Design the bolt that fixes the anvil of a rope fall arrester and also keeps its swinging cover from lifting.

Stack, from the back:
- frame, 4 mm, with a 7 mm hole
- anvil, 14 mm, with the same hole, its mouth toward the cover chamfered 0.15 mm; frame and anvil must be clamped hard together
- cover, 6 mm, with a curved slot 9 mm wide that slides in from the side; it needs 0.6 mm of free play in thickness and 0.3 mm in width

The cover must stay hooked by 2 mm on each side of the slot. Behind the frame goes a round M5 nut, 6 mm high, tightened to 2.5 N·m. Its crown gets punched into the bolt's tip to lock it, and the bolt is held from that end too, as users may not undo it.

When the device is tested at 15 kN, the anvil loads the bolt with 21 kN in shear at the frame's face. Expect rain. We make 20,000 devices a year with one each.

Two jobs call for two diameters. Next to the head, a shoulder of 8.7 mm, 6.6 mm long, gives the cover its play. Its step seats on the anvil, and the nut pulls against it with about 2.5 / (0.2 x 0.005) = 2,500 N. The shank behind it stops 0.3 mm short of the frame's back, so the nut clamps the frame and not the end of the shank.

The head is 13 mm across, which overlaps the 9 mm slot by 2 mm on each side. It is a shallow dome without a drive.

The 6.85 mm shank has 36.9 mm², and 21,000 / 36.9 = 570 MPa. That needs hardened stainless: 420 at 44 HRC, which I estimate at 810 MPa in shear.

It is cold headed and thread rolled soft, then hardened and passivated. A slot of 1.2 x 1.6 mm in the tip takes a blade during assembly and the nut's staked crown after it.

The part in CadQuery (millimetres):

```python
"""Anvil bolt. Its short shoulder clamps the anvil, and takes the cover's slot.

z = 0 is under the head, and the frame's back lies at -HEAD_Z.
"""

import math

import cadquery as cq

REAR_T = 4
FRONT_T = 6  # cover
CORE_W = 14  # anvil
END_PLAY = 0.6
HEAD_D = 13
HEAD_RIM, HEAD_H, RIM_R = 0.8, 2.4, 0.4
SHOULDER_D, SHANK_D = 8.7, 7  # of the anvil bolt
ROOT_R = 0.2
FIT = 0.15  # comes off the shanks, and leaves room for heading and anodising
SHANK_SHORT = 0.3  # the anvil bolt's shank ends inside the frame
LEAD_IN = 0.3
THREAD_D = 5
DRIVE_W, DRIVE_DEEP = 1.2, 1.6  # slot in the tip, for an ISO 2380 blade that holds the bolt against its nut
NUT_H = 6
HEAD_Z = REAR_T + CORE_W + FRONT_T + END_PLAY
TIP_Z = -HEAD_Z - NUT_H  # from under a bolt's head


def rings(body, corners):
    """The body's round edges at the given corners (radius, z) of its profile."""
    return body.edges("%CIRCLE").filter(
        lambda e: any(math.hypot(e.radius() - r, e.Center().z - z) < 1e-3 for r, z in corners)
    )


def stud(head_d, rim, high, steps, roots=()):
    """A shallow domed head on z = 0, and below it the steps (radius, z) down to the tip, rounded at the roots."""
    rise = high - rim
    dome_r = ((head_d / 2) ** 2 + rise**2) / (2 * rise)
    dome_mid = (head_d / 4, high - dome_r + math.sqrt(dome_r**2 - (head_d / 4) ** 2))
    body = (
        cq.Workplane("XZ")
        .polyline([(head_d / 2, rim), (head_d / 2, 0), *steps, (0, steps[-1][1]), (0, high)])
        .threePointArc(dome_mid, (head_d / 2, rim))
        .close()
        .revolve(360, (0, 0, 0), (0, 1, 0))
    )
    body = rings(body, [(head_d / 2, rim)]).fillet(RIM_R)
    if roots:
        body = rings(body, roots).fillet(ROOT_R)
    return body


def shank_end(diameter, z):
    """Steps (radius, z) from a fitted shank, over its lead-in, to the thread."""
    radius = (diameter - FIT) / 2
    return [(radius, z + LEAD_IN), (radius - LEAD_IN, z), (THREAD_D / 2, z)]


def anvil_bolt_steps():
    seat = -FRONT_T - END_PLAY
    return [(SHOULDER_D / 2, 0), (SHOULDER_D / 2, seat), ((SHANK_D - FIT) / 2, seat), *shank_end(SHANK_D, SHANK_SHORT - HEAD_Z)]


def inside_corners(steps):
    return [step for above, step in zip([(HEAD_D / 2, 0), *steps], steps) if step[1] == above[1]]


steps = anvil_bolt_steps()

tip = [(THREAD_D / 2, TIP_Z + LEAD_IN), (THREAD_D / 2 - LEAD_IN, TIP_Z)]
drive = cq.Workplane("XY", origin=(0, 0, TIP_Z)).box(HEAD_D, DRIVE_W, 2 * DRIVE_DEEP)

result = stud(HEAD_D, HEAD_RIM, HEAD_H, steps + tip, roots=inside_corners(steps)).cut(drive)
```
